A signal lead enters the side of a servo motor here. The part turns its six thin cores into the housing, takes the lead's pull and seals the entry to IP65.

Origin: on the housing's flat, midway between two M2 threads at y = ±7.7 mm; x runs to the motor's rear, z outward. The flat is 20.1 mm wide and ends at x = 2.3 mm. The window, 8.5 x 3.5 mm, is centred at x = -0.65 mm. A rubber gasket lies round it, 10.8 x 5.9 mm and 1 mm thick.

The lead is 6.8 mm across, with a 7.3 mm ferrule on its end. It leaves toward -x, its axis at z = 5.9 mm, through a grommet whose 9.2 mm spigot is 1 mm long. The lead is potted in with resin. Nothing may stand higher than 15 mm. The housing reaches 100 °C. One per motor, 20,000 a year.

PBT-GF30 V0 is stiff at 100 °C, resists flame and moulds well. The cap is 20 mm wide, 6.7 mm long and 11.3 mm high.

A slide forms the lead's tunnel, 8.2 mm across, closed behind by a wall that the draft thins from 1.2 mm at the tunnel's floor to 1.0 mm at its top. Resin fills it and locks round the ferrule, so the lead's pull goes into the cap and not into the cores. The mouth widens to 9 mm for 1 mm, which squeezes the grommet's spigot. From the tunnel a throat of 7 x 2.7 mm leads the cores down to the window, and it is also the way in for the resin.

The gasket's seat is 0.75 mm deep, so the 1 mm rubber is squeezed 25%. It lies between the screws, which thus stay outside the seal.

The screws stand on ledges 3.5 mm high. Their holes are 2.85 mm wide for steel sleeves that carry the preload, because plastic under a screw head creeps when hot.

CAD program (build123d, mm):

```python
"""Feedback cap."""

from math import radians, tan
from build123d import *

DRAFT = 1
MOULD_DRAFT = 0.5
WINDOW_W = 3.5
CAP_W, CAP_SIDE, CAP_LEDGE, CAP_SCREW_Y, CAP_RELIEF, CAP_ROOF_W, CAP_ROOF_R = 20, 4, 3.5, 7.7, 2.3, 10, 3
CAP_WALL, CAP_DRAFT, CORING_Y, NOSE_GAP, SPACER_D, SPACER_PLAY = 1.2, 1, 5.9, 0.2, 2.8, 0.05
CABLE_HEIGHT = 5.9
TUNNEL_R, MOUTH_R, MOUTH_L, THROAT_W, THROAT_L = 4.1, 4.5, 1, 2.7, 7
PAD_W = 10.8
PAD_R = 1
PAD_T = 1
PAD_SQUEEZE = 0.25
PAD_PLAY = 0.1
FEEDBACK = dict(at=54.7, front=4.4, rear=2.3, height=11.3, overhangs=False)


def lean(height, draft=DRAFT):
    return height * tan(radians(draft))


def turned(profile):
    """The solid that a profile of (radius, z) or (radius, z, corner radius) sweeps about z."""
    with BuildPart() as part:
        with BuildSketch(Plane.XZ):
            add(outline(profile))
        revolve(axis=Axis.Z)
    return part.part


def outline(corners):
    """A polygon of (x, y) or (x, y, corner radius)."""
    area = sum(a[0] * b[1] - b[0] * a[1] for a, b in zip(corners, [*corners[1:], corners[0]]))
    with BuildSketch() as sketch:
        Polygon(*[c[:2] for c in corners[::1 if area > 0 else -1]], align=None)
        for x, y, radius in (c for c in corners if len(c) == 3):
            fillet(sketch.vertices().sort_by_distance((x, y, 0))[0], radius)
    return sketch.sketch


def prism(section, start, end, angle):
    """A section drawn from z = start to end, narrowing by this draft."""
    with BuildPart() as part:
        with BuildSketch(Plane.XY.offset(start)):
            add(section)
        extrude(amount=end - start)
        draft([f for f in part.faces() if f.bounding_box().size.Z > 0.01], Plane((0, 0, start), z_dir=(0, 0, 1 if end > start else -1)), angle)
    return part.part


def window_x(cap):
    return cap["rear"] - CAP_WALL - WINDOW_W / 2


def mirrored(half):
    return [*half, *[(c[0], -c[1], *c[2:]) for c in half[::-1] if c[1]]]


def tapered(x0, x1, y0, y1, z0, z1, radius=0):
    """A block with the caps' draft that narrows from z0 toward z1."""
    corners = [(x, y, radius) if radius else (x, y) for x, y in ((x0, y0), (x1, y0), (x1, y1), (x0, y1))]
    return prism(outline(corners), z0, z1, CAP_DRAFT)


def about_cable(profile):
    """The solid that a profile of (radius, x) sweeps about the lead."""
    return Pos(0, 0, CABLE_HEIGHT) * Rot(0, 90, 0) * turned(profile)


def pad_front(cap):
    return window_x(cap) - WINDOW_W / 2 - CAP_WALL - PAD_PLAY


def cap_body(cap):
    """A cap before it is hollowed."""
    front, rear, height, half = -cap["front"], cap["rear"], cap["height"], CAP_W / 2
    with BuildPart() as body:
        with BuildSketch(Plane.YZ.offset(front)):
            add(outline(mirrored([(0, half), (CAP_SIDE, half), (height, CAP_ROOF_W / 2, CAP_ROOF_R)])), rotation=90)
        extrude(amount=rear - front)
        add(tapered(front, rear, -half, half, 0, height + 1), mode=Mode.INTERSECT)
        # ledges for the screw heads
        inner = CAP_SCREW_Y - CAP_RELIEF - lean(height + 1 - CAP_LEDGE, CAP_DRAFT)
        for y0, y1 in ((inner, CAP_W), (-CAP_W, -inner)):
            add(tapered(inner - CAP_SCREW_Y, CAP_W, y0, y1, height + 1, CAP_LEDGE, CAP_RELIEF), mode=Mode.SUBTRACT)
    return body.part


def cap_tunnel(cap, beyond=0):
    """What the slide forms in a cap: the grommet's seat, and the closed tunnel behind it."""
    front, back = -cap["front"], cap["rear"] - CAP_WALL
    return about_cable([(0, front - beyond), (MOUTH_R, front - beyond), (MOUTH_R, front + MOUTH_L), (TUNNEL_R, front + MOUTH_L),
                        (TUNNEL_R - lean(back - front - MOUTH_L, MOULD_DRAFT), back), (0, back)])


def cap_throat(cap, start):
    """The way from the tunnel down to the window."""
    with BuildSketch() as section:
        with Locations((window_x(cap), 0)):
            SlotOverall(THROAT_L, THROAT_W, rotation=90)
    return prism(section.sketch, start, CABLE_HEIGHT, CAP_DRAFT)


def cap_hollow(cap):
    """What the core forms in a cap: the throat and the gasket's seat round it, which lies between the screws."""
    front, height, half, seat = -cap["front"], cap["height"], PAD_W / 2 + PAD_PLAY, PAD_T - PAD_SQUEEZE
    with BuildPart() as hollow:
        add(prism(outline(mirrored([(pad_front(cap), half, PAD_R), (cap["rear"] + 1, half)])), seat, 0, -5))
        add(cap_throat(cap, seat))
        if cap["overhangs"]:
            # only for a cap that reaches past the end of its flat, which this one doesn't: the nose stands clear, and its shoulders are cored
            add(prism(outline(mirrored([(front - 1, CAP_W / 2 + 1), (pad_front(cap) + PAD_PLAY, CAP_W / 2 + 1)])), 0, NOSE_GAP, 5))
            y, top = CAP_W / 2 - CAP_WALL - 0.2, CABLE_HEIGHT + 0.4
            for side in (1, -1):
                with BuildPart(mode=Mode.PRIVATE) as shoulder:
                    with BuildSketch(Plane.YZ.offset(front)):
                        add(outline([(0, 0), (side * y, 0), (side * y, CAP_SIDE - 0.4), (side * (CORING_Y + 1.1), top), (0, top)]))
                    extrude(amount=cap["front"])
                    add(tapered(front + CAP_WALL, pad_front(cap) - CAP_WALL, *sorted((side * CORING_Y, side * y)), 0, height), mode=Mode.INTERSECT)
                add(shoulder.part)
    return hollow.part


cap = FEEDBACK

with BuildPart() as part:
    add(cap_body(cap))
    add(cap_tunnel(cap), mode=Mode.SUBTRACT)
    add(cap_hollow(cap), mode=Mode.SUBTRACT)
    with Locations((0, CAP_SCREW_Y), (0, -CAP_SCREW_Y)):
        Hole((SPACER_D + SPACER_PLAY) / 2)

result = part.part
```
